This piece carries the moving end of a vacuum pump's bellows on the back of an aluminium scroll, which circles at a radius of 4 mm and 1,800 rpm.

Datum: the scroll's rear land and its centre.
- Land 158 mm across, with an O-ring groove in it from 106.5 to 113.1 mm.
- Centring step 95.9 mm across, 2 mm high.
- Six M4 threads on a 146 mm circle, the first at 30°; a 6.03 mm hole on the same circle at 0° for a 6 mm pin.
- Bellows: 316L, 128 mm over its folds, ending in a cuff 126.2 mm inside and 0.9 thick. It is already joined to this piece when the screws go in.
- Vacuum outside, air inside.
- Chamber radius 98 mm.
- Its mass has to be balanced, so keep it low.
- Yearly need: 3,000.

Every gram here circles with the scroll, so the flange is a thin ring: 4 mm thick, 96 mm bore, 158 mm outside. It weighs π/4 × (158² − 96²) × 4 × 7.95e-6 = 0.39 kg and pulls 56 N at 1,800 rpm. At full swing its rim reaches 83 mm, well inside the chamber.

The material is 316L, to weld to the bellows. A turned lip 0.9 mm thick and 2 mm high matches the cuff, so both edges melt evenly.

The screws must go in with the bellows in place. On the 146 mm circle a 7 mm screw head clears the folds by 5.5 mm. The holes are 4.5 mm and lie outside the O-ring, in the vacuum.

The groove is in the scroll, so this face stays flat. The bore sits on the centring step with 0.1 mm of play, and a pin pressed into a 5.97 mm hole fixes the angle.

The part in OpenSCAD (millimetres):

```openscad
// Bellows front flange.

$fn = 360;

eps = 0.01;

PIN_PRESS = 0.03;
LAND_R = 79;
BELLOWS_OD = 128;
BELLOWS_ID = 96;
BELLOWS_PLY = 0.18;
BELLOWS_PLIES = 5;
LIP_T = BELLOWS_PLY * BELLOWS_PLIES;
LIP_H = 2;
LIP_D = BELLOWS_OD - 3 * LIP_T;  // each end crest runs out in a cuff, which lies round a lip of its own thickness and is welded to it
FRONT_COLLAR_D = 2 * LAND_R;
FRONT_COLLAR_T = 4;
FRONT_COLLAR_SCREWS = polar(73, [30:60:359]);
FRONT_PIN = [73, 0];
CLOCK_PIN_D = 6;

bore = BELLOWS_ID;
d = FRONT_COLLAR_D;
thick = FRONT_COLLAR_T;
screws = FRONT_COLLAR_SCREWS;
hole = 4.5;
pin_at = FRONT_PIN;

function polar(r, angles) = [for (a = angles) [r * cos(a), r * sin(a)]];

// Through holes in a plate that stands on z = 0.
module holes(places, d, depth) {
    for (at = places)
        translate([at[0], at[1], -eps])
            cylinder(d = d, h = depth + 2 * eps);
}

module tube(bore, d, length) {
    difference() {
        cylinder(d = d, h = length);
        holes([[0, 0]], bore, length);
    }
}

difference() {
    union() {
        tube(bore, d, thick);
        tube(LIP_D - LIP_T, LIP_D + LIP_T, thick + LIP_H);
    }
    holes(screws, hole, thick);
    holes([pin_at], CLOCK_PIN_D - PIN_PRESS, thick);
}
```
